We need the floor member of a small motorised linear stage; everything else stands on it. Measure from the centre of its motor end, at floor level.

- An upright plate closes each end, 200 mm apart. Each comes with three M4 screws, at 0 and ±20 across and 10 up, which reach 11 mm in.
- A bearing block, 60 wide and 15 long, stands 20 above the floor, centred 30 along. Its foot has M4 threads at ±20, for screws 16 long that enter it by 8, and 3 mm dowels at ±27 that stand out 3.5.
- The customer's machine has four M4 screws from below, in rows at ±20. They stand 5 mm high, and their spacing along varies from 60 to 120.
- A carriage passes 24 above the floor.

The block passes on 200 N along the travel, 19 mm above its foot. Keep the piece under 0.4 kg. The room is dry. We make 1,000 a year, and can afford one modest tool.

The floor screws have no fixed spacing, so the base needs slots, and a constant section with slots is an extrusion. It is 6063-T6, 60 × 20, sawn and milled to 200.

The slots are 4.2 wide, over chambers 8 × 3.4 that hold square M4 nuts. The two outer ones underneath lie at ±20 and take the floor screws. Three cores of 3.3 run through at the plate screws' places, so the ends need no drilling before they are tapped, 12.5 deep. Two voids, 8.8 × 16.4, bring the mass to 614 mm² × 200 × 2.7 g/cm³ = 0.33 kg.

The block's screws come up from below in 7.5 sinks, 12 deep. The heads lie across the outer cores and bear on 2.6 mm of metal under the top slots. The dowels land in the solid corners between top and side slots. One hole is round, 3.01; the other is a slot 3.6 long across the base, so that the dowels' spacing can't jam.

The model, in build123d:

```python
"""Base. Origin: the middle of the section at the motor end, 10 above the floor. Z runs along the travel, Y up."""

from build123d import *

WIDTH = 60
AXIS_HEIGHT = 39  # line of the block's thrust above the floor
BAY = 22.5  # motor plate to bearing block
LEAD_IN = 0.3  # chamfer at the mouth of the round dowel hole
PITCH = {3: 0.5, 4: 0.7}
CLEARANCE = {3: 3.4, 4: 4.5}
M4 = 4
BASE_L = 200
CELL = 20
CELLS = 3
BASE_CORNER_R = 0.5
SLOT_W = 4.2
SLOT_LIP = 2
CHAMBER_W = 8
CHAMBER_H = 3.4
CHAMBER_BEVEL = 1.2
SLOT_R = 0.4
VOID_W = 8.8
VOID_H = 16.4
VOID_R = 1
CORE_THREAD_L = 12.5
BLOCK_SCREW_SPACING = 2 * CELL
BLOCK_SCREW_SINK_D = 7.5
BLOCK_SCREW_SINK = 12
DOWEL_SPACING = 54
DOWEL_HOLE_D = 3.01
DOWEL_HOLE_L = 4
DOWEL_SLOT_L = 3.6  # across the base
DOWEL_DRILL = 2.8
DOWEL_AIR = 1  # drilled on under the reamed length
BLOCK_T = 15
BLOCK_SCREW_X = BAY + BLOCK_T / 2
CORES = [((k - (CELLS - 1) / 2) * CELL, CELL / 2 - AXIS_HEIGHT) for k in range(CELLS)]
BLOCK_SCREWS = [side * BLOCK_SCREW_SPACING / 2 for side in (-1, 1)]
DOWELS = [side * DOWEL_SPACING / 2 for side in (-1, 1)]
HIGH = (Align.CENTER, Align.CENTER, Align.MAX)


def facing_back(z):
    """A face at z that looks toward the motor."""
    return Plane((0, 0, z), x_dir=(-1, 0, 0), z_dir=(0, 0, -1))


def seat(d, depth, lead_in=LEAD_IN):
    """The room of a flat-bottomed hole with a chamfered mouth, from z = 0 down."""
    with BuildPart(mode=Mode.PRIVATE) as room:
        with BuildSketch(Plane.XZ):
            Polygon((0, 0), (0, -depth), (d / 2, -depth), (d / 2, -lead_in), (d / 2 + lead_in, 0), align=None)
        revolve(axis=Axis.Z)
    return room.part


def dowel_room(d, depth):
    """The room of a blind reamed hole, with its drilled end, from z = 0 down."""
    reamed = seat(d, depth)
    with BuildPart(mode=Mode.PRIVATE) as room:
        add(reamed)
        Cylinder(DOWEL_DRILL / 2, depth + DOWEL_AIR, align=HIGH)
    return room.part


def base_section():
    """The extruded section: eight T-slots, three cores at the M4 tap size and two voids."""
    floor = -SLOT_LIP - CHAMBER_H
    half = [(SLOT_W / 2, 1), (SLOT_W / 2, -SLOT_LIP), (CHAMBER_W / 2, -SLOT_LIP), (CHAMBER_W / 2, floor + CHAMBER_BEVEL), (CHAMBER_W / 2 - CHAMBER_BEVEL, floor)]
    mouths = [Location((x, side * CELL / 2), 90 - 90 * side) for x, _ in CORES for side in (-1, 1)]
    mouths += [Location((side * WIDTH / 2, 0), -90 * side) for side in (-1, 1)]
    with BuildSketch(mode=Mode.PRIVATE) as section:
        RectangleRounded(WIDTH, CELL, BASE_CORNER_R)
        plain = section.vertices()
        with Locations(*mouths):
            Polygon(*[(-x, y) for x, y in half], *half[::-1], align=None, mode=Mode.SUBTRACT)
        fillet([v for v in section.vertices() if all((v.center() - p.center()).length > SLOT_R for p in plain)], SLOT_R)
        with GridLocations(CELL, 0, CELLS, 1):
            Circle((M4 - PITCH[M4]) / 2, mode=Mode.SUBTRACT)
        with GridLocations(CELL, 0, CELLS - 1, 1):
            RectangleRounded(VOID_W, VOID_H, VOID_R, mode=Mode.SUBTRACT)
    return section.sketch


section, dowel_hole = base_section(), dowel_room(DOWEL_HOLE_D, DOWEL_HOLE_L)
round_hole, slot = (Plane((x, CELL / 2, BLOCK_SCREW_X), x_dir=(1, 0, 0), z_dir=(0, 1, 0)) for x in DOWELS)
with BuildPart() as base:
    extrude(section, amount=BASE_L, dir=(0, 0, 1))
    with Locations(facing_back(0), Plane.XY.offset(BASE_L)):  # the cores are tapped for the plate screws
        with GridLocations(CELL, 0, CELLS, 1):
            Cylinder(M4 / 2, CORE_THREAD_L, align=HIGH, mode=Mode.SUBTRACT)
    with Locations(*[Plane((x, -CELL / 2, BLOCK_SCREW_X), z_dir=(0, -1, 0)) for x in BLOCK_SCREWS]):  # block screws
        CounterBoreHole(CLEARANCE[M4] / 2, BLOCK_SCREW_SINK_D / 2, BLOCK_SCREW_SINK, CELL)
    with Locations(round_hole):  # for the block's dowels
        add(dowel_hole, mode=Mode.SUBTRACT)
    with BuildSketch(slot):
        SlotOverall(DOWEL_SLOT_L, DOWEL_HOLE_D)
    extrude(amount=-DOWEL_HOLE_L, mode=Mode.SUBTRACT)

result = base.part
```
